Tools for the underwater arm take their fast drive, 3 N m and 6 at peak, from a small turning face in the middle of the wrist's nose. Design that face and its shank.

z = 0 is the tool face, minus inward.
- Tools: a slot 6 mm wide and 2.5 deep right across; two M2.5 threads 11.6 mm apart, square to the slot.
- Lip seal: runs on 18 mm diameter, z = -5.5 to -2.5. Water in front, dry air behind.
- Bearing: 9 × 17 × 5 mm, z = -12.5 to -7.5. Touch its inner ring only, up to 11.5 mm.
- Drive shaft: a hexagon 4.9 mm across flats, from z = -12.8 to its tip at z = -6, with an M2 thread in the end. The part must come off from the front, and nothing may stand in the slot.

Four a year.

The piece is a turned mushroom: an 18 mm head for tools and seal, and a 9 mm shank for the bearing. An 11 mm step, 0.6 mm high, rests on the bearing's inner ring and keeps the head off the rest. It is 303 with a coating, because the face stands in water.

A hexagonal socket, 5 mm across flats and 6.5 deep, is broached from the back. It leaves 1.6 mm of shank outside its corners. A plain closed end would have no room for the broach's chips, which would keep the shaft's tip off its seat. So a recess there, 6 mm in diameter and from z = -7 to -6, is turned ahead of the broaching. The flats bear over the other 5.5 mm: at the 6 N m peak at about 136 MPa on average, and more toward the corners.

An M2 screw from the front draws the part onto the shaft's tip. Its hole leads from the water to the dry side, so it is a self-sealing screw, with an O-ring under its head. Its head sits in a counterbore 4.2 mm wide and 2.2 deep under the slot's floor, so the slot stays clear. Between counterbore and socket remains a 1.3 mm web, which the screw clamps against the tip.

The M2.5 threads are blind, 4.3 mm deep. The drill stops about 1 mm short of the head's back, so no water gets past the seal that way.

The model, in build123d:

```python
"""Centre output. Its shank runs in the front bearing and takes the tool shaft's hexagon. The tool face, z = 0 in the brief, is at z = 110.5 here."""

import math
from collections import namedtuple
from build123d import *

K5 = 0.01
MOUTH = 0.3
PITCHES = {1.6: 0.35, 2: 0.4, 2.5: 0.45, 3: 0.5, 4: 0.7, 5: 0.8}  # ISO 261
CLEARANCE = {1.6: 1.8, 2: 2.4, 2.5: 2.9, 3: 3.4, 4: 4.5, 5: 5.5}  # ISO 273
SINK_HEAD = 2.24
DRILL_POINT = 118
Race = namedtuple("Race", "bore outside width")
SHAFT_FRONT_RACE = Race(9, 17, 5)
CENTRE_SEAL = Race(18, 22, 3)
TOOL_FACE = 110.5
DRIVE_SLOT_W, DRIVE_SLOT_DEPTH, DRIVE_HOLE_SPAN = 6, 2.5, 11.6
SENSOR_FRONT = 103
SHAFT_HEX = 5
SHAFT_HEX_L = 6.5
CHIP_RECESS_D, CHIP_RECESS_L = 6, 1  # at the socket's closed end, wider than the hexagon's corners
Holes = namedtuple("Holes", "places way d depth tap tap_depth sink spot spot_depth ream above", defaults=(0, 0, 0, 0, 0, False, 0))
DOWN = (0, 0, -1)


def polar(r, angle, z):
    return r * math.cos(math.radians(angle)), r * math.sin(math.radians(angle)), z


def circle(d, count, z, start=0):
    return [polar(d / 2, start + 360 * k / count, z) for k in range(count)]


def tapped(m, places, way, depth, through=False):
    """A tapped hole; a blind one is drilled two pitches deeper than its thread."""
    p = PITCHES[m]
    depth += 2 * p * through
    return Holes(places, way, round(m - p, 2), depth + 2 * p, tap=m, tap_depth=depth)


def clear(m, places, way, depth, sunk=False, **more):
    return Holes(places, way, CLEARANCE[m], depth + 0.3, sink=round(SINK_HEAD * m, 2) * sunk, **more)


def chamfered(holes):
    return holes._replace(sink=(holes.tap or holes.spot) + 2 * MOUTH)


FRONT_SEAT = SENSOR_FRONT - SHAFT_FRONT_RACE.width
CENTRE_OUTPUT_HOLES = [chamfered(tapped(2.5, circle(DRIVE_HOLE_SPAN, 2, TOOL_FACE, 90), DOWN, 4.3)),
                       clear(2, [(0, 0, TOOL_FACE - DRIVE_SLOT_DEPTH)], DOWN, 3.5, spot=4.2, spot_depth=2.2)]  # the screw's head lies under the slot's floor


def outline(*corners):
    """A half section in the XZ plane from (diameter, z) or (diameter, z, chamfer)."""
    spots, points = [Vector(c[0] / 2, 0, c[1]) for c in corners], []
    for k, (corner, spot) in enumerate(zip(corners, spots)):
        beside = (spots[k - 1], spots[(k + 1) % len(spots)])
        points += [spot + (other - spot).normalized() * corner[2] for other in beside] if len(corner) > 2 else [spot]
    return Face(Wire.make_polygon(points))


def turn(section, frame=Location(), mode=Mode.ADD):
    revolve(frame * section, Axis(frame), mode=mode)


def drill(table):
    """Cuts each row of holes, with its counterbore or countersink, its thread at the major diameter and the drill's point."""
    for h in table:
        steps = [(h.spot, h.spot_depth)] * bool(h.spot) + [(h.tap, h.tap_depth)] * bool(h.tap) + [(h.d, h.depth)] * bool(h.d)
        steps += [(h.d - 0.2, h.depth + 0.6)] * h.ream
        corners, z = [(0, -h.above)], -h.above
        for d, depth in steps:
            corners += [(d, z), (d, depth)]
            z = depth
        if h.sink:
            corners[1:2] = [(h.sink + 2 * h.above, -h.above), (steps[0][0], (h.sink - steps[0][0]) / 2)]
        tip = steps[-1][0] / 2 / math.tan(math.radians(DRILL_POINT / 2)) if h.d else 0
        cutter = Solid.revolve(outline(*corners, (0, z + tip)), 360, Axis.Z)
        add([Plane(p, z_dir=h.way).location * cutter for p in h.places], mode=Mode.SUBTRACT)


def block(x0, x1, y0, y1, z0, z1, mode=Mode.SUBTRACT):
    add(Solid.make_box(x1 - x0, y1 - y0, z1 - z0, Plane((x0, y0, z0))), mode=mode)


def hexagon(flats, z):
    return Face(Wire.make_polygon(circle(flats / math.cos(math.radians(30)), 6, z)))


shank, shoulder = SHAFT_FRONT_RACE.bore + K5 / 2, SHAFT_FRONT_RACE.bore + 2
with BuildPart() as output:
    turn(outline((0, FRONT_SEAT), (shank, FRONT_SEAT, 0.3), (shank, SENSOR_FRONT), (shoulder, SENSOR_FRONT), (shoulder, SENSOR_FRONT + 0.6),
                 (CENTRE_SEAL.bore, SENSOR_FRONT + 0.6, 0.6), (CENTRE_SEAL.bore, TOOL_FACE, 0.3), (0, TOOL_FACE)))
    block(-CENTRE_SEAL.bore, CENTRE_SEAL.bore, -DRIVE_SLOT_W / 2, DRIVE_SLOT_W / 2, TOOL_FACE - DRIVE_SLOT_DEPTH, TOOL_FACE)
    extrude(hexagon(SHAFT_HEX, FRONT_SEAT), amount=SHAFT_HEX_L, mode=Mode.SUBTRACT)
    tip_seat = FRONT_SEAT + SHAFT_HEX_L
    turn(outline((0, tip_seat - CHIP_RECESS_L), (CHIP_RECESS_D, tip_seat - CHIP_RECESS_L), (CHIP_RECESS_D, tip_seat), (0, tip_seat)), mode=Mode.SUBTRACT)  # turned before the socket is broached
    drill(CENTRE_OUTPUT_HOLES)

result = output.part
```
